At the end of each quadcopter arm a mount joins the motor to a 12 mm carbon tube. Measure from the motor's axis and its mounting face. The tube comes in radially, its axis 5.5 mm above the face, and ends 21 mm from the motor's axis. The motor has four M3 threads on a 19 mm circle, at 45 degrees to the arm, and a shaft end that needs a hole in the middle. Its turning bell is 33.5 mm across and starts 5.5 mm above the face. Three 2.2 mm leads go from under the bell into the tube. While the frame is joined, every mount stands on a surface plate 5 mm below the motor's face. Thrust is 18 N upward, and the motor's peak torque is 0.29 N m. It flies outdoors in sun. The yearly need is 600.

Thrust at the motor bends the joint with the tube, so the tube sits 17 mm deep in a sleeve, bonded with epoxy 0.1 mm a side. At the sleeve's middle 18 N act on a 29.5 mm lever, which presses the wall with about 1 MPa. ASA carries that and stands the sun. The pod is printed solid on its sole, with the layers along the arm.

The tray is 5 mm thick and its sole is flat, so the surface plate sets the motor's axis directly. Tightened M3 screws would creep into plastic. The four holes are therefore 4.7 mm wide and take bonded metal sleeves as long as the tray is thick.

The leads lie side by side, 6.6 mm in all, in a tunnel 7.6 mm wide and 3.4 mm high. Its roof stays 0.9 mm under the bell. The pod's neck is cut to an 18 mm radius, 1.25 mm clear of the bell's side. An 8 mm hole gives room for the shaft's end.

The part in CadQuery (millimetres):

```python
"""Motor pod."""

import math
import cadquery as cq

FORE = (0, -1, 0)
ARM_Z = 8.5
TUBE_D = 12
GLUE_GAP = 0.1
TUBE_END = 21                               # from the motor's axis
WIRE_BORE = 9.6
TRAY_Z, TRAY_T = 3, 5
TRAY = [(12.5, 0), (10, 11), (-10, 12.5), (-17, 11.5), (-22, 8.5)]
POD_FLANK, POD_BLENDS = [(-23, -TRAY_T), (13, -TRAY_T), (13, 0), (-11, 0), (-14, 3), (-16, 9.5), (-23, 9.5)], (5, 8, 3)
SLEEVE = [(8.5, TRAY_Z - TRAY_T - ARM_Z), (8.5, 3.5), (3.7, 8.2)]
SLEEVE_MOUTH, GUARD_R = 38, 18
LEAD_TUNNEL, LEAD_GUARD = (7.6, 3.4), (14, 13, 4.6)     # width and height; the roof's edge, width and top, 0.9 under the bell
MOTOR_PCD = 19
MOTOR_SLEEVE = (4.5, 3.2)                   # as long as the tray is thick, and bonded in it


def mirrored(half):
    """A closed outline from its +x half."""
    return [*half, *((-x, y) for x, y in reversed(half) if x)]


def outline(points, radius):
    return cq.Sketch().polygon([*points, points[0]]).vertices().fillet(radius).reset()


MOTOR_HOLES = [(MOTOR_PCD / 2 * math.cos(a), MOTOR_PCD / 2 * math.sin(a)) for a in map(math.radians, (45, 135, 225, 315))]


def tube_seat(body, mouth, depth, wire_way):
    """Bore for an arm with a lead-in and a shoulder, and the leads' way beyond it. The normal of mouth points out; both bores are roofed at 45 degrees to print."""
    for r, length in ((TUBE_D / 2 + GLUE_GAP, depth), (WIRE_BORE / 2, depth + wire_way)):
        s = r / math.sqrt(2)
        roof = r * math.sqrt(2) - r - 0.4
        bore = (
            cq.Workplane(mouth)
            .moveTo(-s, s)
            .threePointArc((0, -r), (s, s))
            .lineTo(roof, r + 0.4)
            .lineTo(-roof, r + 0.4)
            .close()
            .extrude(-length)
        )
        body = body.cut(bore)
    lead_in = cq.Solid.makeCone(TUBE_D / 2 + 0.8, TUBE_D / 2, 0.8, mouth.origin, mouth.zDir * -1)
    return body.cut(cq.Workplane(obj=lead_in))


def make_pod():
    mouth = cq.Plane((-SLEEVE_MOUTH, 0, ARM_Z - TRAY_Z), FORE, (-1, 0, 0))

    tray = outline([*TRAY, *((x, -y) for x, y in reversed(TRAY[1:]))], 2)
    pod = cq.Workplane("XY", origin=(0, 0, -TRAY_T)).placeSketch(tray).extrude(22)

    flank = cq.Sketch().polygon([*POD_FLANK, POD_FLANK[0]])
    for corner, radius in zip(POD_FLANK[3:], POD_BLENDS):
        flank = flank.vertices(cq.selectors.NearestToPointSelector((*corner, 0))).fillet(radius).reset()
    pod = pod.intersect(cq.Workplane("XZ").placeSketch(flank).extrude(15, both=True))

    sleeve = outline(mirrored(SLEEVE), 1.5)
    pod = pod.union(cq.Workplane(mouth).placeSketch(sleeve).extrude(-(SLEEVE_MOUTH - GUARD_R + 1)))

    bell = (
        cq.Workplane("XZ")
        .polyline([(0, 0), (GUARD_R - 3, 0), (GUARD_R, 3), (GUARD_R, 23), (0, 23)])
        .close()
        .revolve(360, (0, 0), (0, 1))
    )
    pod = pod.cut(bell)

    # the phase leads pass under the bell in a roofed tunnel
    edge, width, top = LEAD_GUARD
    pod = pod.union(
        cq.Workplane("XY")
        .box(GUARD_R + 1 - edge, width, top, centered=(False, True, False))
        .translate((-GUARD_R - 1, 0, 0))
    )
    pod = tube_seat(pod, mouth, SLEEVE_MOUTH - TUBE_END, 1.5)
    pod = pod.cut(
        cq.Workplane("XY")
        .box(TUBE_END - edge, *LEAD_TUNNEL, centered=(False, True, False))
        .translate((-TUBE_END, 0, 0))
    )

    # holes for the screws' sleeves, and room for the shaft's end
    pod = pod.cut(
        cq.Workplane("XY").pushPoints(MOTOR_HOLES).circle(MOTOR_SLEEVE[0] / 2 + GLUE_GAP).extrude(-TRAY_T)
    )
    return pod.cut(cq.Workplane("XY").circle(4).extrude(-TRAY_T))


result = make_pod()
```
